Each arm of a spraying drone ends in a lamp that shows the pilot which way the machine points. Design its clear cover.

- It fits on a round aluminium holder: a flat flange, 47 mm across, from which a spigot 42 mm across stands up 3 mm.
- On the spigot lies a lamp board, 36 mm across and 1.6 mm thick, with small LEDs on its outer face. Nothing may touch them.
- The cover is bonded on for good, and must keep out spray and a washing jet.
- When the arm is folded, the lamp hangs close to the floor, so expect knocks.
- Up to 20 mm may stand out from the flange.
- Six for each machine, 900 a year.

Knocks decide the material: polycarbonate is clear and tough, where acrylic would crack. At 900 a year, a simple two-part mould pays.

The lens is a shallow cup, 15 mm high. Its inner face is 13 mm above the flange, which leaves 8.4 mm over the board for the LEDs. The mouth is 42.2 to 42.3 mm across and slips over the 42 mm spigot, which centres it and leaves a thin gap for adhesive. A 50 mm rim, 2 mm thick, covers the whole flange, so the bond is a wide ring and not just an edge.

The rim and the top are 2 mm thick, and the side wall grows from 1.7 mm at the end of the spigot to 2 mm at the top. That is even enough for it to cool evenly and not sink. Above the spigot, inside and outside both taper by more than 5 degrees, and the mouth by about 1, so the cup leaves the mould freely. The outer top edge is rounded to 4 mm and the inner to 2 mm, which spreads a blow at the corner.

The mould parts at the rim. The gate is there too, out of the light's way.

The model, in build123d:

```python
"""Lamp lens."""

from build123d import *

LAMP_SPIGOT_D = 42
LAMP_SPIGOT = 3
LENS_HEIGHT = 15
LENS_WALL = 2
LENS_RIM_D = 50


def outline(corners, plane=Plane.XY):
    """A sketch through corners (u, v) or (u, v, radius)."""
    with BuildSketch() as flat:
        with BuildLine():
            Polyline(*[c[:2] for c in corners], close=True)
        make_face()
        for u, v, radius in (c for c in corners if len(c) > 2):
            fillet(flat.vertices().sort_by_distance((u, v, 0))[0], radius)
    return plane * flat.sketch


def half_section(corners):
    """The sketch (radius, z) of a round piece, to revolve about Z."""
    return outline(corners, Plane.XZ)


r, w = LAMP_SPIGOT_D / 2 + 0.1, LENS_WALL
with BuildPart() as lens:
    revolve(half_section([(r + 0.05, 0), (LENS_RIM_D / 2, 0), (LENS_RIM_D / 2 - 0.03, w), (r + w - 0.2, w, 0.5), (r + w - 1.5, LENS_HEIGHT, 4), (0, LENS_HEIGHT), (0, LENS_HEIGHT - w), (r - 1.4, LENS_HEIGHT - w, 2), (r, LAMP_SPIGOT)]), Axis.Z)

result = lens.part
```
